- The socket of an optical module: guides, orients and latches a 12-fibre MPO plug.
- Datum: fibre axis y 0, z 0; x from the module's rear tip; millimetres.
- Plug (IEC 61754-7): needs a bore 8.7 x 5.1 with a key slot 3.1 wide on top. Its outer sleeve is 12.4 x 7.7. Ridges on its narrow sides are caught at x 70.2 and spread the catches by about 0.5; the sleeve then covers the catches.
- Module ferrule: 6.4 x 2.5, entering from behind, face at x 61.9. It must float slightly, as pins do the final alignment.
- Housing, in two halves: groove x 59.3–61.25, 15.5 wide; in front of it a pocket 13.5 x 9.8 to x 72, with side channels 14.6 wide and 3.85 high, from z -2.05 to 1.8.
- 200 matings; flame-retardant.
- 200,000 a year, with no side movements in the tool if possible.

Springy fingers and flame-retardant point to a moulded, unfilled PBT V0. A glass-filled grade would be stiffer, but its fingers may crack, as the sum below shows; the housing round the socket keeps it in shape instead. A collar 1.6 mm long sits in the housing's groove and stops the socket both ways.

The bore has a 0.7 mm funnel. In front of it a 12.7 x 7.9 mm room takes the sleeve. The slot behind leaves the ferrule about 0.05 mm each side, so the pins can centre it.

Two fingers, 8.5 mm long, catch the ridges. They thin from about 1.0 mm at the root to 0.8 just behind the hook, which spreads the bending. At 0.5 mm of spread the root still strains by up to 1.5 x 1.0 x 0.5/6.9² = 1.6%, or about 1.3% with the taper counted. Glass-filled PBT bears only about 1% when bent again and again, so in that grade the fingers may crack before 200 matings. Unfilled PBT V0 bears about 2%, which covers even the 1.6%; the 200 matings must still be tested. The model below gives the finished sizes, so the mould must be cut larger by this grade's shrinkage. The catch faces slope, so the plug comes free once its sleeve is drawn back.

The mould opens along the port. Blades from the rear pass through the ferrule's slot and form the backs of the hooks, so no side core is needed.

The part in FreeCAD (millimetres):

```python
"""MPO receptacle, of unfilled PBT V0. About the optical axis; finished sizes, without the mould's shrinkage."""

import math
import FreeCAD as App
import Part
from FreeCAD import Vector

length = 72
play = 0.1
port_half = 6.75
port_h = 9.8
notch_half = 7.3
notch_h = 3.6
bore_w, bore_h, key_w, key_h, sleeve_w, sleeve_h, sleeve_r = 8.7, 5.1, 3.1, 0.8, 12.7, 7.9, 2.5
bore_x, bore_lead, key_lead, mouth_x, mouth_r, open_h, lean = 66.7, 0.7, 0.5, 70.4, 9, 5, 0.55
catch_x, catch_slope, hook_y, latch_end, latch_y, latch_h = 70.2, 0.3, 4.3, 71.8, 4.85, 2.5
latch_root, root_t, latch_t, tip_t = 63.3, 1.1, 0.75, 0.4
socket_x, collar_l, collar_half, slot_web = 59.5, 1.6, 7.5, 1.4
ferrule_x = catch_x - 8.3
bore_floor = ferrule_x - 0.5
collar_end = socket_x + collar_l
mt_w = 6.4


def block(start, end, width, height, y=0):
    """A rectangular block across the optical axis, that narrows towards the mouth."""
    shrink = (end - start) * math.tan(math.radians(lean))
    y1, z1 = width / 2, height / 2
    y2, z2 = y1 - shrink, z1 - shrink
    wedge = Part.makeWedge(-y1, 0, -z1, -z2, -y2, y1, end - start, z1, z2, y2)
    wedge.Placement = App.Placement(Vector(start, y, 0), App.Rotation(Vector(0, 0, 1), -90))
    return wedge


def outline(width, height, r, z):
    """A rectangle about the Z axis, with rounded corners if r is given."""
    a, b = width / 2 - r, height / 2 - r
    corners = [Vector(a, b, z), Vector(-a, b, z), Vector(-a, -b, z), Vector(a, -b, z)]
    if not r:
        return Part.makePolygon(corners + corners[:1])
    arcs = [Part.makeCircle(r, c, Vector(0, 0, 1), 90 * i, 90 * i + 90) for i, c in enumerate(corners)]
    edges = []
    for arc, following in zip(arcs, arcs[1:] + arcs[:1]):
        side = Part.makeLine(arc.valueAt(arc.LastParameter), following.valueAt(following.FirstParameter))
        edges += [arc, side]
    return Part.Wire(edges)


def flare(start, end, width, height, r=0, angle=lean):
    """A rectangular pocket that widens towards the mouth."""
    grow = (end - start) * math.tan(math.radians(angle))
    foot = outline(width, height, r, 0)
    head = outline(width + 2 * grow, height + 2 * grow, r + grow if r else 0, end - start)
    pocket = Part.makeLoft([foot, head], True, True)
    # X to Y, Y to Z, Z to the optical axis
    pocket.Placement = App.Placement(Vector(start, 0, 0), App.Rotation(Vector(1, 1, 1), 120))
    return pocket


def both_sides(points):
    """A profile in XY, latch_h thick each way, and its mirror image across the optical axis."""
    corners = [Vector(x, y, -latch_h) for x, y in points]
    side = Part.Face(Part.makePolygon(corners + corners[:1])).extrude(Vector(0, 0, 2 * latch_h))
    return side.fuse(side.mirror(Vector(0, 0, 0), Vector(0, 1, 0)))


def hook_slot():
    """Locates the ferrule by its corners, and frees the latches' hooks in the mould."""
    grow = (catch_x - socket_x) * math.tan(math.radians(lean))
    slot_end = catch_x + catch_slope
    hook_w = latch_y - hook_y + 2 * play + 2 * grow
    hook_mid = (hook_y + latch_y - 2 * play) / 2
    slot = block(socket_x, slot_end, mt_w + 1.3 * play, latch_h + 2 * grow)
    slot = slot.fuse(block(socket_x, slot_end, 2 * hook_y, slot_web))
    for y in (-hook_mid, hook_mid):
        slot = slot.fuse(block(socket_x, slot_end, hook_w, latch_h + 2 * grow, y))
    # the catch slopes, so that the plug comes out once its sleeve is drawn back
    catch = both_sides([(catch_x, latch_y), (catch_x + catch_slope, hook_y), (length, hook_y), (length, latch_y)])
    return slot.cut(catch).removeSplitter()


def latches():
    """They taper from the root; the tips lead the plug's ridges in and its sleeve over."""
    profile = both_sides([(latch_root, hook_y), (latch_end - 1, hook_y), (latch_end, latch_y),
                          (latch_end, latch_y + tip_t), (latch_end - 1, latch_y + latch_t),
                          (latch_root, latch_y + root_t)])
    return block(latch_root, latch_end, sleeve_w, latch_h + play).common(profile)


w, h, mouth = 2 * (port_half - 2 * play), port_h - play, length - play

# collar, trapped between the shells
socket = Part.makeBox(collar_l, 2 * collar_half, h, Vector(socket_x, -collar_half, -h / 2))

# body and side ribs
for size, end in (((w, h), mouth), ((2 * (notch_half - 0.15), notch_h - play), latch_root)):
    socket = socket.fuse(block(collar_end, end, *size))

# room for the plug's sleeve, open at the sides
socket = socket.cut(flare(bore_x, mouth, sleeve_w, sleeve_h, sleeve_r))
socket = socket.cut(flare(bore_x, mouth, 2 * mouth_r, open_h))

# the mouth's corners lead the plug in
mouth_side = mouth_r * math.sqrt(2)
lead_in = (
    flare(mouth_x, mouth, mouth_side, mouth_side, angle=4)
    .rotated(Vector(0, 0, 0), Vector(1, 0, 0), 45)
    .common(flare(mouth_x, mouth, 2 * mouth_r, sleeve_h - play, angle=4))
)
socket = socket.cut(lead_in)

# keyed bore, with a funnel at its mouth
key_top = bore_h / 2 + key_h
for width, height, r, z, lead in ((bore_w, bore_h, 0.6, 0, bore_lead), (key_w, key_top, 0, key_top / 2, key_lead)):
    socket = socket.cut(flare(bore_floor, bore_x, width, height, r).translated(Vector(0, 0, z)))
    socket = socket.cut(flare(bore_x - lead, bore_x, width, height, r, angle=45).translated(Vector(0, 0, z)))

# windows in which the latches spread
socket = socket.cut(flare(latch_root, bore_x, 2 * mouth_r, notch_h))

result = socket.fuse(latches()).cut(hook_slot()).removeSplitter()
Part.show(result)
```
